This is the body of a pneumatic swivel module: two pistons slide in it and turn a pinion between them. Datum: its middle, x along the pistons, z toward the mounting face at z = 23. The flange face is at z = -23, the cover faces at x = ±64.

- Pistons: for 25 mm bores at y = ±20.5, z = 0. Their seals slide past the pinion's opening at assembly.
- Pinion on z, 27.5 across its teeth. Steel bearing ring, 59.05 across, pressed in from z = -21.5 to -14.5; it pushes with 800 N toward +z. Bearing 37 x 7 from z = 13.5.
- Air passages 3.2 across, from cover to cover at y = ±22.8, z = 17.6.
- Cover screws M5 at y = ±30, z = ±17.
- Mounting screws M8 at x = ±43, y = 0, with 12 H7 sleeves.
- Round 4 mm switches along x at y = ±36.5, z = ±9.

Air at 6 bar, coolant splash. Width up to 90 mm. 1,500 a year.

Switch slots and air passages all run along x, so the block is a length of extruded 6063-T6 profile, 79 mm wide. Drilled, each passage would be 128 / 3.2 = 40 diameters deep. One long side slopes in by 20 degrees; the other is flat and has M6 threads as a further mounting face.

The piston bores are honed and hard anodised, so that the seals run on a hard surface. Round the pinion's opening each bore is relieved, with 30 degree ramps at both ends. Without them a seal would catch on the opening's edge as the piston is pushed in.

The 59 mm seat ends in a shoulder that takes the 800 N. Only 2 mm of metal lies between that shoulder and the piston bores, which is the price of the low height. The M8 threads pass between the bores and have a 12 mm seat at both ends, so the module can be bolted on from either face.

The model, in build123d:

```python
"""Housing. Origin in its middle."""

import math
from build123d import *

TAP_DRILL = {3: 2.5, 4: 3.3, 5: 4.2, 6: 5.0, 8: 6.8}
POINT = 140  # point angle of the drills
BREAK = 0.3  # broken edge, least lead-in
LEAD = 0.5  # lead-in for seals and rings
LENGTH, WIDTH, HEIGHT = 128, 79, 46
FLANGE_PROUD = 4
MID = FLANGE_PROUD + HEIGHT / 2
TOP = FLANGE_PROUD + HEIGHT
BAND = 15  # upright strip of the sloped side
SLOPE = 20
SLOPE_ROUND = 3
FLAT_CHAMFER = 2.5
SLOT_D, SLOT_MOUTH, SLOT_Y, SLOT_Z = 4.2, 3.2, 36.5, 9  # C-slot for round 4 mm switches
SLOT_LIP = 0.3
BORE_D, BORE_Y = 25, 20.5
GALLERY_D, GALLERY_Y, GALLERY_Z = 3.2, 22.8, 17.6  # extruded air galleries; each crosses the foot of a direct port, under three whole turns of its thread
BORE_RING_SEAT = (28.1, 0.75)
WINDOW_R, WINDOW_SHIFT, WINDOW_L, RAMP_ANGLE, RAMP_RISE = 12.6, 0.5, 23.2, 30, 1
MOUNT_X, MOUNT_M = 43, 8
MOUNT_SEAT, MOUNT_STEP = (12, 3.6), (10.5, 6.5)  # 12 H7 seat of a standard centring sleeve; head of an M6 through-bolt
DRIFT_X = 27.5
DRIFT_M = 5
DRIFT_DEPTHS = (7, 32)
DRIFT_D = 3.3
DIRECT_X, DIRECT_M, DIRECT_DEPTHS = 41, 4, (6.6, 8)
DIRECT_SEAT = (9.6, 1.5)  # with the plug out, it takes an O-ring 5.5 x 2 for a connection without hose
SMALL_AT, SMALL_M, SMALL_DEPTHS = (35.5, 9.7), 3, (5, 7)
OPTION_PITCH, OPTION_M, OPTION_DEPTHS = (54, 44), 4, (6, 7.5)
SIDE_PITCH, SIDE_M, SIDE_DEPTHS = (2 * MOUNT_X, 32), 6, (9, 11.5)  # third mounting face
INDEX_Y, INDEX_DEPTH = 34, 0.3  # tick that marks the middle of the swing
LABEL_SIZE, LABEL_T, LABEL_PLAY = (44.5, 12), 0.3, 0.4
SCREW_PITCH = (60, 34)
SCREW_M = 5
SCREW_DEPTHS = (12, 14)
DOWEL_Y = 10
DOWEL_Z = -17
DOWEL_IN = 5
DOWEL_PRESS = (2.98, DOWEL_IN)
DOWEL_DRILL, UNDER_REAMER = 2.8, 0.6
GEAR_ROOM_D = 28  # the ramps of its windows end short of the pistons' seal grooves, even with the pinion 3.5 degrees past either end of its 180 degree swing
FLANGE_T = 13
RING_D = 59
RING_TO = 12.5
RING_SHOULDER_D = 54
FLANGE_ROOM_TO = FLANGE_T + 0.5
BIG_GROOVE_Z = 7.8
SEAT_GROOVE_DEPTH, SEAT_GROOVE_W = 1.2, 2
CAP_GROOVE_FROM, CAP_GROOVE_W, CAP_GROOVE_DEPTH = 0.6, 1, 0.4
BEARING_OD = 37
BEARING_W = 7
BEARING_Z = 40.5
BEARING_RELIEF = (33, 0.5)
SMALL_GROOVE_Z = 42.6
NUT_ROOM_D = 38


def cone_height(d, angle=POINT):
    return d / 2 / math.tan(math.radians(angle / 2))


def hole(*steps):
    """A stepped hole that goes down from z = 0; each step is (across, deep)."""
    outline, z = [(0, 0)], 0
    for d, depth in steps:
        outline += [(d / 2, -z), (d / 2, -depth)]
        z = depth
    with BuildPart() as tool:
        with BuildSketch(Plane.XZ):
            Polygon(*outline, (0, -z - cone_height(d)), align=None)
        revolve(axis=Axis.Z)
    return tool.part


def tapped(m, depths, *seats):
    return hole(*seats, (m, depths[0]), (TAP_DRILL[m], depths[1]))


def countersink(d):
    """Breaks the mouth of a hole that goes down from z = 0."""
    with BuildPart() as tool:
        Cone(d / 2 - BREAK, d / 2 + BREAK, 2 * BREAK, align=(Align.CENTER, Align.CENTER, Align.MAX))
    return tool.part


def dowel_hole(reamed):
    return hole(reamed, (DOWEL_DRILL, reamed[1] + UNDER_REAMER))


def section(*points):
    """Half section about z, from (radius, z) corners; a third number is the radius of the arc that leads there."""
    with BuildSketch(Plane.XZ) as sketch:
        with BuildLine():
            for a, b in zip(points, points[1:] + points[:1]):
                if len(b) > 2:
                    RadiusArc(a[:2], b[:2], b[2])
                else:
                    Line(a[:2], b)
        make_face()
    return sketch.sketch


def body_outline(inset):
    """Across the module, in y and z: one side slopes, the other is flat."""
    y, z = WIDTH / 2 - inset, HEIGHT / 2 - inset
    shoulder = -y + (z - BAND / 2) * math.tan(math.radians(SLOPE))
    with BuildSketch() as sketch:
        Polygon((y, z - FLAT_CHAMFER), (y - FLAT_CHAMFER, z), (shoulder, z), (-y, BAND / 2), (-y, -BAND / 2),
                (shoulder, -z), (y - FLAT_CHAMFER, -z), (y, FLAT_CHAMFER - z), align=None)
        fillet([v for v in sketch.vertices() if abs(v.X - shoulder) < 0.01], SLOPE_ROUND)
    return sketch.sketch


def slot_lips(sketch, width):
    return [v for v in sketch.vertices() if abs(abs(abs(v.Y) - SLOT_Z) - width / 2) < 0.01]


def housing_profile():
    """The extruded section, without the piston bores."""
    with BuildSketch() as sketch:
        add(body_outline(0))
        with GridLocations(2 * SLOT_Y, 2 * SLOT_Z, 2, 2):
            Circle(SLOT_D / 2, mode=Mode.SUBTRACT)
        with GridLocations(2 * SLOT_Y + SLOT_D, 2 * SLOT_Z, 2, 2):
            Rectangle(SLOT_D, SLOT_MOUTH, mode=Mode.SUBTRACT)
        fillet([v for v in slot_lips(sketch, SLOT_MOUTH) if abs(v.X) > SLOT_Y + SLOT_MOUTH / 2], SLOT_LIP)
        with Locations((-GALLERY_Y, GALLERY_Z), (GALLERY_Y, GALLERY_Z)):
            Circle(GALLERY_D / 2, mode=Mode.SUBTRACT)
    return sketch.sketch


def grid(pitch):
    return [(a * pitch[0] / 2, b * pitch[1] / 2) for a, b in ((-1, -1), (-1, 1), (1, 1), (1, -1))]


def facing(at, way):
    """A place whose z points the given way."""
    return Plane(at, z_dir=way).location


def on_end(x, way, spots):
    """Places at (y, z) spots of a face across the module, which looks along way."""
    return [facing((x, y, z), (way, 0, 0)) for y, z in spots]


SIDES = (-1, 1)
BORES = [(s * BORE_Y, 0) for s in SIDES]
DOWELS = [(s * DOWEL_Y, DOWEL_Z) for s in SIDES]
SCREWS = grid(SCREW_PITCH)
MOUNTS = [(s * MOUNT_X, 0) for s in SIDES]
DRIFTS = [(s * DRIFT_X, 0) for s in SIDES]
DIRECTS = [(s * DIRECT_X, s * BORE_Y) for s in SIDES]
SMALLS = [(s * SMALL_AT[0], s * SMALL_AT[1]) for s in SIDES]

face = HEIGHT / 2
mounting, flange_side = Plane.XY.offset(face), Plane((0, 0, -face), (1, 0, 0), (0, 0, -1))
with BuildPart() as housing:
    with BuildSketch(Plane.YZ):
        add(housing_profile())
        with Locations(*BORES):
            Circle(BORE_D / 2, mode=Mode.SUBTRACT)
    extrude(amount=LENGTH / 2, both=True)

    # Both ends: O-ring seats, lead-ins for the piston seals, cover screws, dowels
    for way in SIDES:
        with Locations(*on_end(way * LENGTH / 2, way, BORES)):
            Hole(BORE_RING_SEAT[0] / 2, BORE_RING_SEAT[1])
        with Locations(*on_end(way * LENGTH / 2, way, SCREWS)):
            add(tapped(SCREW_M, SCREW_DEPTHS), mode=Mode.SUBTRACT)
        with Locations(*on_end(way * LENGTH / 2, way, DOWELS)):
            add(dowel_hole(DOWEL_PRESS), mode=Mode.SUBTRACT)
    chamfer([e for e in housing.edges().filter_by(GeomType.CIRCLE) if abs(e.radius - BORE_D / 2) < 0.01], LEAD)

    # Relief round the window of each bore, with a ramp at both ends
    ramp_to = WINDOW_L / 2 + RAMP_RISE / math.tan(math.radians(RAMP_ANGLE))
    for side in SIDES:
        y = side * (BORE_Y - WINDOW_SHIFT)
        with BuildSketch(Plane.XZ.offset(-y)):
            Polygon((-ramp_to, 0), (ramp_to, 0), (ramp_to, WINDOW_R - RAMP_RISE), (WINDOW_L / 2, WINDOW_R),
                    (-WINDOW_L / 2, WINDOW_R), (-ramp_to, WINDOW_R - RAMP_RISE), align=None)
        revolve(axis=Axis((0, y, 0), (1, 0, 0)), mode=Mode.SUBTRACT)

    # Room for the pinion, with both bearing seats
    nut_room = BEARING_Z + BEARING_W
    room = [(0, FLANGE_PROUD), (RING_D / 2 + BREAK, FLANGE_PROUD), (RING_D / 2, FLANGE_PROUD + BREAK), (RING_D / 2, RING_TO),
            (RING_SHOULDER_D / 2, RING_TO), (RING_SHOULDER_D / 2, FLANGE_ROOM_TO), (GEAR_ROOM_D / 2, FLANGE_ROOM_TO),
            (GEAR_ROOM_D / 2, BEARING_Z - BEARING_RELIEF[1]), (BEARING_RELIEF[0] / 2, BEARING_Z - BEARING_RELIEF[1]),
            (BEARING_RELIEF[0] / 2, BEARING_Z), (BEARING_OD / 2, BEARING_Z), (BEARING_OD / 2, nut_room),
            (NUT_ROOM_D / 2, nut_room), (NUT_ROOM_D / 2, TOP - BREAK), (NUT_ROOM_D / 2 + BREAK, TOP), (0, TOP)]
    revolve(section(*[(r, z - MID) for r, z in room]), Axis.Z, mode=Mode.SUBTRACT)
    for d, z in ((RING_D, BIG_GROOVE_Z), (BEARING_OD, SMALL_GROOVE_Z)):
        with Locations((0, 0, z - MID)):
            Cylinder(d / 2 + SEAT_GROOVE_DEPTH, SEAT_GROOVE_W, mode=Mode.SUBTRACT)
    with Locations((0, 0, CAP_GROOVE_FROM + CAP_GROOVE_W / 2 - face)):
        Cylinder(RING_D / 2 + CAP_GROOVE_DEPTH, CAP_GROOVE_W, mode=Mode.SUBTRACT)

    # Mounting holes, through, with a seat at each end
    with Locations(mounting, flange_side), Locations(*MOUNTS):
        add(hole(MOUNT_SEAT, MOUNT_STEP, (MOUNT_M, face + 1)), mode=Mode.SUBTRACT)
        add(countersink(MOUNT_SEAT[0]), mode=Mode.SUBTRACT)

    # Mounting face: drift holes, direct air ports, small threads
    with Locations(mounting):
        with Locations(*DRIFTS):
            add(tapped(DRIFT_M, DRIFT_DEPTHS), mode=Mode.SUBTRACT)
            add(hole((DRIFT_D, TOP - RING_TO)), mode=Mode.SUBTRACT)
        with Locations(*DIRECTS):
            add(tapped(DIRECT_M, DIRECT_DEPTHS, DIRECT_SEAT), mode=Mode.SUBTRACT)
        with Locations(*SMALLS):
            add(tapped(SMALL_M, SMALL_DEPTHS), mode=Mode.SUBTRACT)

    # Flange side: threads for add-on modules, and the index tick
    with Locations(flange_side), GridLocations(*OPTION_PITCH, 2, 2):
        add(tapped(OPTION_M, OPTION_DEPTHS), mode=Mode.SUBTRACT)
    with BuildSketch(Plane.XZ.offset(-INDEX_Y)):
        Polygon((-INDEX_DEPTH, -face), (INDEX_DEPTH, -face), (0, INDEX_DEPTH - face), align=None)
    extrude(amount=INDEX_Y - WIDTH / 2, mode=Mode.SUBTRACT)

    # Flat side: mounting threads. Sloped side: recess of the label
    with Locations(*[facing((x, WIDTH / 2, z), (0, 1, 0)) for x, z in grid(SIDE_PITCH)]):
        add(tapped(SIDE_M, SIDE_DEPTHS), mode=Mode.SUBTRACT)
    with BuildSketch(Plane.XZ.offset(WIDTH / 2)):
        SlotOverall(*[size + LABEL_PLAY for size in LABEL_SIZE])
    extrude(amount=-LABEL_T, mode=Mode.SUBTRACT)

result = housing.part
```
